A 3D printer's cross beam hangs at each end from two rail blocks that run under a top beam of the frame. One part per end joins them. Origin: on the rail's line, midway between the blocks.

- Blocks, above: M5 threads 8.5 mm deep, 16 mm to either side of the rail's line, at ±37 and ±73 mm along it.
- Cross beam, below: 110 mm wide, at right angles to the rail. Two slots for M5 nuts run along its top, 30 mm either side of its middle.
- The frame's top beam covers everything up to 30 mm inboard. The cross beam is lifted into place last, and tools reach the joint from above.
- Belt anchor, on top: foot 74 x 12 mm, 75 mm inboard, with M5 threads at ±10 mm along the belt.
- The belt pulls with up to 700 N, 68 mm inboard. The hanging weight is about 400 N, an estimate.
- Speed 200 mm/s.
- 80 a year.

Blocks, cross beam and belt all meet in this part, and the blocks run freely only if their seat is flat and parallel to the beam. It is a 12 mm plate of 6061, 136 x 170 mm, milled on both faces. All holes are cut in the first set-up.

- **Two blocks on one plate:** the belt pulls beside the rail and tries to turn the truck. Over the 110 mm between the blocks' middles, that alone puts 700 N x 68 mm / 110 mm = 430 N sideways on each.
- **Sunk heads:** the screws for blocks and belt anchor come from below, and several lie over the cross beam. Counterbores 5.5 mm deep hide their 5 mm heads, so the plate sits flat on the beam. There is 6.5 mm of metal left under each head.
- **Beam screws:** four plain holes, 45 and 95 mm inboard and in line with the beam's slots. There they are clear of the top beam, and a key reaches them from above.

The model, in FreeCAD:

```python
"""Truck plate. The origin is under the rail's line, z = 0 on the cross beam; x points outboard, y along the rail."""

import FreeCAD as App
import Part
from FreeCAD import Vector

SIDES = (-1, 1)
CORNERS = ((-1, -1), (1, -1), (-1, 1), (1, 1))  # signs along and across the rail
CLEAR = {3: 3.4, 4: 4.5, 5: 5.5, 6: 6.6, 8: 9}
COUNTERBORE = {4: 8, 5: 10, 6: 11}
BLOCK_HOLES = [(18 * i, 16 * j) for i, j in CORNERS]  # along, across
BLOCK_SPREAD = 110
CROSS_TOP_SLOT = 30
TRUCK_X, TRUCK_W, TRUCK_T, TRUCK_SINK = (-110, 26), 170, 12, 5.5
TRUCK_HOLES = [(x, s * CROSS_TOP_SLOT) for x in (-95, -45) for s in SIDES]
BELT_BACK = 17
DRIVE_OFFSET = 52
ANCHOR_T = 12
ANCHOR_HOLE = 10
ANCHOR_X = -DRIVE_OFFSET - BELT_BACK - ANCHOR_T / 2  # from the y rail


def about(size, middle=0):
    return middle - size / 2, middle + size / 2


def drill(shape, points, d, depth):
    return shape.cut([Part.makeCylinder(d / 2, depth, Vector(*p)) for p in points])


def counterbore(shape, points, thread, depth, sink):
    shape = drill(shape, points, CLEAR[thread], depth)
    return drill(shape, points, COUNTERBORE[thread], sink)


PAIR_HOLES = [(middle + along, across) for middle in about(BLOCK_SPREAD) for along, across in BLOCK_HOLES]  # of two blocks on one rail
TRUCK_SCREWS = [(across, along, 0) for along, across in PAIR_HOLES] + [(ANCHOR_X, s * ANCHOR_HOLE, 0) for s in SIDES]

plate = Part.makeBox(TRUCK_X[1] - TRUCK_X[0], TRUCK_W, TRUCK_T, Vector(TRUCK_X[0], -TRUCK_W / 2, 0))
plate = plate.makeFillet(8, [e for e in plate.Edges if e.BoundBox.ZLength > TRUCK_T / 2])
plate = counterbore(plate, TRUCK_SCREWS, 5, TRUCK_T, TRUCK_SINK)
plate = drill(plate, [(x, y, 0) for x, y in TRUCK_HOLES], CLEAR[5], TRUCK_T)

result = plate
Part.show(result)
```
